In a small robot's arm this piece joins the upper arm to the elbow drive. The datum is the middle of the upper arm's flat underside, which has four M2.5 holes in a 14 mm square; z runs down and y back. The drive lies across below, with outer tab faces 29 mm apart, M2.5 threads in both at y −11 and 11, z 24, and a wider gear case that begins at z 27; a protective sleeve needs two M2.5 threads on the outer side at y ±6.5, z 9. A push of 30 N on the hand, fore or aft, acts 169 mm below the datum. Eight pieces a year serve left and right arms.

Two parallel tab faces below and one flat face above call for a U. It is laser cut from 1.52 mm 5052 sheet and folded twice, with 29.2 mm inside, so it slides over the 29 mm of the tabs with 0.2 mm to spare.

The legs are 30 mm wide, which covers the drive's screws at y ±11, and end at z 26.8, just short of the gear case. The hand's push bends them in their own plane, where they are stiff: at the drive's screws 30 N × 145 mm is 4.35 N m, or about 10 MPa in the two full legs. At the top, 30 N × 169 mm = 5.1 N m pulls with 5,070 / (2 × 14) = 181 N on each of two screws.

Holes of 4.2 mm for the sleeve's press nuts are cut in both legs, and the nuts are pressed into the outer one. One leg's holes would do: all holes lie symmetrically fore and aft, so the piece fits the other arm when it is turned half round.

CAD program (CadQuery, mm):

```python
"""Elbow bracket. Holds the lying elbow servo by its upper tabs, and the sleeve by two press nuts.

The origin lies on the shoulder axis, 45 above the brief's datum, and z runs up.
"""

import cadquery as cq

PANEL_T = 1.52  # 5052 sheet of panels and brackets
BEND_R = 2  # inside radius of every fold in metal
M25_CLEAR = 2.7
CLINCH_HOLE = 4.2  # M2.5 and M3 press nuts, and M3 press standoffs
FORK_PLAY = 0.2  # every folded U is so much wider than what it slides over, whose chamfers lead it in
CORE_W = 24
TAB_FACE = 14.5
TAB_X, TAB_NEAR, TAB_FAR = 15, 8, 30  # M2.5 nuts in the side tabs
CORE_GAP = 0.2  # round the gear case, in every bracket
WINDOW_W = CORE_W + 2 * CORE_GAP
HORN_FACE = 20.5
SPAN = 2 * HORN_FACE  # from horn to idler
BRACKET_IN = TAB_FACE + FORK_PLAY / 2
UPPER_ARM = 84
ELBOW_AHEAD = 19
ARM_JOINT = 45  # from the shoulder axis down to the upper arm's underside
ARM_BOLTS = [(x, y) for x in (-7, 7) for y in (-7, 7)]
SLEEVE_SCREWS = [(-6.5, -54), (6.5, -54)]


def channel(inside, back, tip, t, width, r=BEND_R):
    """A folded U, open downwards: the back of its web at z = back, the ends of its legs at z = tip."""
    base = cq.Workplane("XY", origin=(0, 0, tip))
    outer = (
        base.box(inside + 2 * t, width, back - tip, centered=(True, True, False))
        .edges("|Y and >Z")
        .fillet(r + t)
    )
    inner = (
        base.box(inside, width, back - t - tip, centered=(True, True, False))
        .edges("|Y and >Z")
        .fillet(r)
    )
    return outer.cut(inner)


ELBOW_SCREWS = [(y - ELBOW_AHEAD, TAB_X - UPPER_ARM) for y in (TAB_NEAR, TAB_FAR)]

side_holes = (
    cq.Workplane("YZ")
    .pushPoints(ELBOW_SCREWS)
    .circle(M25_CLEAR / 2)
    .pushPoints(SLEEVE_SCREWS)
    .circle(CLINCH_HOLE / 2)
    .extrude(SPAN, both=True)
)

bracket = (
    channel(2 * BRACKET_IN, -ARM_JOINT, WINDOW_W / 2 - UPPER_ARM, PANEL_T, 30)
    .edges("|X and <Z")
    .fillet(2)
    .cut(side_holes)
    .faces(">Z")
    .workplane(origin=(0, 0, 0))
    .pushPoints(ARM_BOLTS)
    .hole(M25_CLEAR)
)

result = bracket
```
